The latches on a drone's fuel hatch pull its front edge along, not down, so this part must hold that edge against its seal. Distances run aft from the edge and down from the outer surface. The hatch is 1.3 mm thick. A fixed ledge reaches 10 mm aft beneath it, with its underside 5.45 mm down, and the seal fills the space from 1.5 to 9.5 mm aft. The edge is curved and drops about 5 mm at 80 mm from the middle. Rivets come through the hatch from 88 mm outward on each side. To open, the hatch tilts 2° and slides 9 mm aft. The seal's push and air suction come to an estimated 120 N along this edge. Petrol vapour is present; 60 a year.

A hook-shaped strip does it: a heel bonded under the hatch, a riser down past the ledge, and a lip forward under it. Sintered nylon follows the curved edge without a tool and stands petrol.

The lip's end is 3 mm from the edge, so it overlaps the ledge by 7 mm. Sliding the hatch 9 mm aft frees it with 2 mm to spare. The riser starts at 11.5 mm, clear of ledge and seal. The lip is 2 mm thick and runs 0.1 mm under the ledge; its tip is bevelled by 1 mm to find its way in.

The heel is 16.5 mm wide for glue and thins toward its rear edge. At 160 mm long, the strip ends short of the rivets. Over that length 120 N on a 6.5 mm lever gives only about 7.3 MPa in the lip.

CAD program (FreeCAD, mm):

```python
"""Rear hatch tongue, drawn where it sits in the aircraft: x points aft, z up.
The hatch's front edge is at x = 10, and its outer surface there is near z = 494 in the middle."""

import math
import FreeCAD as App
import Part
from FreeCAD import Vector

WING_Z = 431
ROOT_NOSE = -177
NOSE_X, NOSE_Z, TAIL_X = -1045, 306, 450
POD_WALL = 1.3
BOND, FILL = 0.1, 0.19          # the lip's free gap under the ledge; the glue line between heel and hatch
POD = [(NOSE_X, 9, 314, 299, 9, 0, 0, 0), (-1038, 23, 327, 292, 23, 0, 0, 0), (-1020, 45, 351, 282, 45, 0, 0, 0), (-988, 71, 383, 271, 71, 0, 0, 0),
       (-920, 104, 434, 255, 104, 0, 0, 0), (-840, 126, 473, 243, 126, 0, 0, 0), (-745, 141, 499, 235, 141, 0, 0, 0), (-650, 148, 508, 231, 148, 0, 0, 0),
       (-530, 151, 505, 230, 151, 0, 0, 0), (-400, 152, 494, 230, 152, 0, 0, 0), (-290, 158, 488, 230, 151, 2, 2, 0.2), (-220, 180, 488, 230, 150, 6, 5, 0.6),
       (-181, 216, 489, 230, 150, 12, 11, 0.9), (-159, 250, 490, 230, 150, 20, 17, 1), (-110, 262, 492, 230, 150, 33, 24, 1), (-30, 262, 494, 230, 150, 39, 24, 1),
       (60, 262, 493, 231, 150, 35, 18, 1), (150, 262, 489, 236, 148, 25, 10, 1), (230, 262, 485, 248, 143, 11, 5, 1), (266, 254, 483, 255, 140, 5, 4.5, 1),
       (286, 216, 482, 260, 137, 4.5, 4.5, 0.9), (305, 172, 481, 265, 134, 4, 4, 0.6), (345, 134, 478, 277, 126, 2, 2, 0.2), (400, 114, 473, 296, 114, 0, 0, 0),
       (432, 101, 468, 311, 101, 0, 0, 0), (TAIL_X, 88, 461, 324, 88, 0, 0, 0), (465, 74, 454, 338, 74, 0, 0, 0)]
LEDGE = (10, 2)
SEAL = (8, 3, 0.85)
REAR_HATCH = (10, 240, 345, 138, 120, 30)                           # from, knee, to, half width in front and behind, corner
TONGUE = (3, 11.5, 28, 2)
TONGUE_HALF = 80
X = Vector(1, 0, 0)


def steady(rows, step):
    """Rows at even steps, on curves that pass through the given ones and never overshoot them."""
    runs = [math.hypot(b[0] - a[0], max(abs(v - u) for u, v in zip(a[1:4], b[1:4]))) for a, b in zip(rows, rows[1:])]
    rates = [[(v - u) / h for u, v in zip(a, b)] for a, b, h in zip(rows, rows[1:], runs)]
    slopes = [rates[0], *([2 * p * q / (p + q) if p * q > 0 else 0 for p, q in zip(a, b)] for a, b in zip(rates, rates[1:])), rates[-1]]
    out, count = [], round(sum(runs) / step)
    for i in range(count + 1):
        s, k = i * sum(runs) / count, 0
        while k < len(runs) - 1 and s > runs[k]:
            s, k = s - runs[k], k + 1
        t, h = s / runs[k], runs[k]
        out.append([(1 + 2 * t) * (1 - t) ** 2 * a + t * (1 - t) ** 2 * h * p + t * t * (3 - 2 * t) * b + t * t * (t - 1) * h * q
                    for a, b, p, q in zip(rows[k], rows[k + 1], slopes[k], slopes[k + 1])])
    return out


def spaced(line, count, first):
    """Points along a fine polyline, with its corners eased. The steps grow from the first."""
    run = [0]
    for a, b in zip(line, line[1:]):
        run.append(run[-1] + (b - a).Length)

    first = min(first, run[-1] / count)

    def spot(k):
        s = first * k + (run[-1] - first * count) * (k / count) ** 2
        i = sum(r <= s for r in run) - 1
        return line[i] + (line[i + 1] - line[i]) * ((s - run[i]) / (run[i + 1] - run[i]))
    return [line[0], *(sum((spot(k + e) for e in (-0.7, -0.35, 0, 0.35, 0.7)), Vector()) * 0.2 for k in range(1, count)), line[-1]]


def lofted(grid, down):
    """A solid under a grid of points: each row is a spline, closed beyond the parting."""
    wires = []
    for row in grid:
        curve = Part.BSplineCurve()
        curve.interpolate(Points=row, Parameters=[float(k) for k in range(len(row))])
        rest = Part.makePolygon([row[-1], row[-1] + down, row[0] + down, row[0]])
        wires.append(Part.Wire([curve.toShape()] + rest.Edges))
    return Part.makeLoft(wires, True, False, False, 8)


def chine(x):
    """Height of the pod's parting: it climbs from the nose to the wing, then runs level."""
    return WING_Z - (WING_Z - NOSE_Z) * max(ROOT_NOSE - x, 0) / (ROOT_NOSE - NOSE_X)


def pod_grid():
    grid, past = [], 3
    for x, wide, top, _, _, wing, _, flare in steady(POD, 26):
        high = top - chine(x)
        reach = min(wide, 215)
        line = []
        for k in range(161):
            y = wide * math.cos(k * math.pi / 320)
            u = min(y / reach, 1)
            hump = (1 - flare) * (math.sqrt(1 - 0.94 * u * u) - math.sqrt(0.06)) / (1 - math.sqrt(0.06)) + flare * (1 - u ** 2.4) ** 2
            line.append(Vector(x, y, chine(x) + (wing + past) * (1 - (y / wide) ** 12) ** 0.5 + (high - wing) * hump - past))
        half = spaced(line, 12, 6)
        grid.append(half + [Vector(p.x, -p.y, p.z) for p in half[-2::-1]])
    return grid


def on_top(face, x, y):
    """Where a vertical line from above meets the pod, and the outward normal there."""
    surface = face.Surface
    hits = Part.Line(Vector(x, y, 700), Vector(x, y, 600)).intersectCS(surface)[0]
    hit = max(hits, key=lambda p: p.Z)
    point = Vector(hit.X, hit.Y, hit.Z)
    normal = face.normalAt(*surface.parameter(point))
    return point, normal if normal.z > 0 else normal * -1


def tongue_seats():
    """Places along the seam over the hatch's tongue: the point, the outward normal, and the way onto the hatch."""
    crown = max(lofted(pod_grid(), Vector(0, 0, -5)).Faces, key=lambda f: f.CenterOfMass.z)
    seats = []
    for k in range(-3, 4):
        point, normal = on_top(crown, REAR_HATCH[0], TONGUE_HALF * k / 3)
        seats.append((point, normal, normal.cross(X.cross(normal)).normalize()))
    return seats


def tongue():
    """Bonded inside a hatch. It reaches under the ledge, and so holds the edge down on its seal; its tip has a lead-in."""
    (tip, riser, heel, wall), (face, _, back) = TONGUE, LEDGE_DEPTHS
    under = back + BOND
    section = [(tip, under + 1), (tip + 2, under), (riser, under), (riser, face), (heel, face), (heel, face + 1.2), (riser + wall, face + wall), (riser + wall, under + wall), (tip, under + wall)]
    wires = []
    for point, normal, onto in tongue_seats():
        points = [point + onto * u - normal * depth for u, depth in section]
        wires.append(Part.makePolygon(points + [points[0]]))
    return Part.makeLoft(wires, True, False, False, 8)


LEDGE_DEPTHS = POD_WALL + FILL, POD_WALL + SEAL[1] - SEAL[2], POD_WALL + SEAL[1] - SEAL[2] + LEDGE[1]      # its glue face, the seal's seat, its back


result = tongue()
Part.show(result)
```
